The last gear of a robot vacuum's main brush drive has to turn the roller at 1,200 rpm with 0.07 N·m, and 0.25 in a jam. Heights are in mm from the motor's mounting face, positive away from the roller. A nylon pinion of 18 teeth, module 0.8, shifted out by 0.3 module, runs 20 mm away and must be slowed 1.78 times. It is free to mesh from 6.6 to 12.2; below that the wheel beside it, 32.5 across its tips, is in the way. Bronze bushes are provided on the gear's axis: 6 × 9 × 4 from −2 to 2, open at both ends, and 3 × 5 × 3 from 12.6 to 15.6, where its seat is closed. The roller has a 4.35 mm square socket from −3.7 to −9.5, and must slide off endwise for cleaning. Supply 50,000 a year, for greased running.

Gear, shaft and coupling are one acetal moulding, so no joint has to carry the torque. Acetal also runs well on the nylon pinion. The ratio gives 32 teeth, 4 wide, on a 2 mm web dished from both sides.

The shank is 5.85 across in the large bush, and a shoulder 0.2 from that bush's face shuts it in. At the far end a 2.85 stub runs in the small bush, so the teeth lie between two bearings. The stub stops 0.7 short of the end of its bush, which leaves room for the gate's mark.

A 4.2 square, 5.5 long, drives the roller and lets it slide off. In a jam it sees 250/(0.208 × 4.2³) = 16 MPa in shear, a little more with its bore. That blind bore, 1.9 at the mouth, runs up from the square's end and keeps the shaft from sinking as it cools.

CAD program (FreeCAD, mm):

```python
"""Brush gear. Its shank runs in the bush, which its shoulder shuts in, and ends in the square that drives the roller."""

import math
import FreeCAD as App
import Part
from FreeCAD import Vector

THIN = 1.8
DRAFT, TAPER = 0.7, 0.6  # degrees, on walls and on core pins
PLANE_2 = (7.9, 11.9)
GEAR_ENDS = (2.1, 12.4)
STUB_L = 2.5
WEB = 2  # between a gear's hub and its rim
BUSH = (6, 9, 4)
SMALL_BUSH = (3, 5, 3)
SHIFT, BACKLASH = 0.3, 0.12  # in modules, for each gear
RUN = 0.15
BRUSH_LAST = (0.8, 18, 32)
SQUARE = 4.2


def tan(degrees):
    return math.tan(math.radians(degrees))


def polar(r, degrees, centre=Vector(0, 0, 0)):
    return centre + Vector(r * math.cos(math.radians(degrees)), r * math.sin(math.radians(degrees)), 0)


def line(a, b):
    return Part.LineSegment(a, b).toShape()


def disc(r, z0, z1):
    return Part.makeCylinder(r, z1 - z0, Vector(0, 0, z0))


def ring(outer, inner, z0, z1):
    return disc(outer, z0, z1).cut(disc(inner, z0, z1))


def rounded_square(side, r, z):
    edges = []
    for k in range(4):
        centre, after = [polar((side / 2 - r) * math.sqrt(2), 45 + 90 * n, Vector(0, 0, z)) for n in (k, k + 1)]
        start, middle, end = [polar(r, 90 * k + angle, centre) for angle in (0, 45, 90)]
        edges += [Part.Arc(start, middle, end).toShape(), line(end, polar(r, 90 * (k + 1), after))]
    return Part.Wire(edges)


def spun(profile):
    """Revolves a profile of (radius, z) about a vertical axis."""
    points = [Vector(r, 0, z) for r, z in profile]
    face = Part.Face(Part.makePolygon(points + points[:1]))
    return face.revolve(Vector(0, 0, 0), Vector(0, 0, 1), 360)


def tip_r(stage, wheel=True):
    module, pinion, teeth = stage
    return module * (teeth / 2 + 1 - SHIFT if wheel else pinion / 2 + 1 + SHIFT)


def root_r(stage):
    return tip_r(stage) - 2.25 * stage[0]


def teeth(stage, wheel=True):
    """Involute teeth of 20 degrees, the first on +x; pinions are shifted out, wheels in."""
    module, count, shift = stage[0], stage[2 if wheel else 1], -SHIFT if wheel else SHIFT
    base, tip = module * count / 2 * math.cos(math.radians(20)), tip_r(stage, wheel)
    root = tip - 2.25 * module

    def involute(r):
        a = math.acos(min(base / r, 1))
        return math.degrees(math.tan(a) - a)

    def half(r):
        return math.degrees((math.pi / 2 + 2 * shift * tan(20) - BACKLASH) / count) + involute(module * count / 2) - involute(r)

    start = max(base, root + 0.1 * module)
    radii = (start, 0.55 * start + 0.45 * tip, tip)
    edges = []
    for k in range(count):
        angle, after = 360 * k / count, 360 * (k + 1) / count
        rising, falling = [[polar(r, angle + side * half(r)) for r in radii] for side in (-1, 1)]
        foot, next_foot = polar(root, angle + half(start) + 15 / count), polar(root, after - half(start) - 15 / count)
        edges += [Part.Arc(*rising).toShape(), line(rising[2], falling[2]), Part.Arc(*falling[::-1]).toShape()]
        edges += [line(falling[0], foot), line(foot, next_foot), line(next_foot, polar(start, after - half(start)))]
    return Part.Face(Part.Wire(edges))


def toothed_disc(stage, z0, z1, hub_r):
    """A wheel's teeth on a web, dished on both sides."""
    wheel = teeth(stage).translated(Vector(0, 0, z0)).extrude(Vector(0, 0, z1 - z0))
    dish, depth = (root_r(stage) - 2, hub_r), (z1 - z0 - WEB) / 2
    wheel = wheel.cut(ring(*dish, z0, z0 + depth))
    return wheel.cut(ring(*dish, z1 - depth, z1))


SQUARE_Z = (-3.5, -9)

shank = (BUSH[0] - RUN) / 2
part = toothed_disc(BRUSH_LAST, *PLANE_2, shank + 0.5)
land = (THIN + 0.1, THIN - 2.5)
shaft = spun([(0, PLANE_2[0]), (shank + 0.5, PLANE_2[0]), (shank + 0.42, land[0] + 0.3), (shank, land[0] + 0.3), (shank, land[1]), (shank - 0.03, SQUARE_Z[0]), (0, SQUARE_Z[0])])

inset = (SQUARE_Z[0] - SQUARE_Z[1]) * tan(DRAFT)
square = Part.makeLoft([
    rounded_square(SQUARE, 0.3, SQUARE_Z[0]),
    rounded_square(SQUARE - 2 * inset, 0.3 - inset, SQUARE_Z[1]),
], True, True)

collar = disc(shank, PLANE_2[1], GEAR_ENDS[1])
stub = disc((SMALL_BUSH[0] - RUN) / 2, GEAR_ENDS[1], GEAR_ENDS[1] + STUB_L)
part = part.multiFuse([shaft, square, collar, stub]).removeSplitter()

depth = PLANE_2[0] + 1 - SQUARE_Z[1]
part = part.cut(Part.makeCone(0.95, 0.95 - depth * tan(TAPER), depth, Vector(0, 0, SQUARE_Z[1])))

result = part.removeSplitter()
Part.show(result)
```
